An acoustic transducer, 42 mm across and 24 mm high, working at 24 kHz, sits on the flat top of a mast on an underwater vehicle and needs a housing that lets its sound out. The mast's top plate is 58 mm wide and 54 mm long, with the transducer in its middle and the lead leaving downward. The housing sits on the plate, and the space round the transducer is filled with urethane. It meets sea water at 5 m/s and at depths to 300 m, and may be knocked against a boat. The yearly need is 100.

Sound has to pass through the wall, so the wall must be thin against the wavelength. In resin, 24 kHz is about 100 mm long, and walls of 6 to 9 mm hardly disturb it while still standing a knock. Only at the upright corners is the resin thicker, up to 18.6 mm or nearly a fifth of the wavelength, which takes 1 to 2 dB from the sound there. Tough printed resin therefore serves as both window and armour.

The head is a block 60 mm wide, 56 mm long and 30 mm high, overhanging the mast's plate by 1 mm all round. From below it has a round pocket, 42.4 mm across and 24.3 mm deep, which leaves 5.7 mm over the transducer. The 0.2 mm gap round it fills with urethane, so no air is left to block the sound or to collapse at 3 MPa. Upright corners are rounded to 3 mm and the top edges to 2.5 mm. It is printed open side down, so the pocket drains.

CAD program (CadQuery, mm):

```python
"""Bow head. The modem's transducer is potted in it with urethane.

Z is up from the hull's axis, with the mast's top at 165; Y is ahead, with the transducer's middle at -13.
"""

import cadquery as cq

BOW_MAST_TOP = 165
BOW_HEAD = (60, 15, -41, 195)  # width, front, back, top
TRANSDUCER_D, TRANSDUCER_HEIGHT, TRANSDUCER_Y = 42, 24, -13

width, front, back, top = BOW_HEAD

head = (
    cq.Workplane("XY", origin=(0, (front + back) / 2, BOW_MAST_TOP))
    .rect(width, front - back)
    .extrude(top - BOW_MAST_TOP)
    .edges("|Z")
    .fillet(3)
    .faces(">Z")
    .edges()
    .fillet(2.5)
)

bore = (
    cq.Workplane("XY", origin=(0, TRANSDUCER_Y, BOW_MAST_TOP))
    .circle((TRANSDUCER_D + 0.4) / 2)
    .extrude(TRANSDUCER_HEIGHT + 0.3)
)

result = head.cut(bore)
```
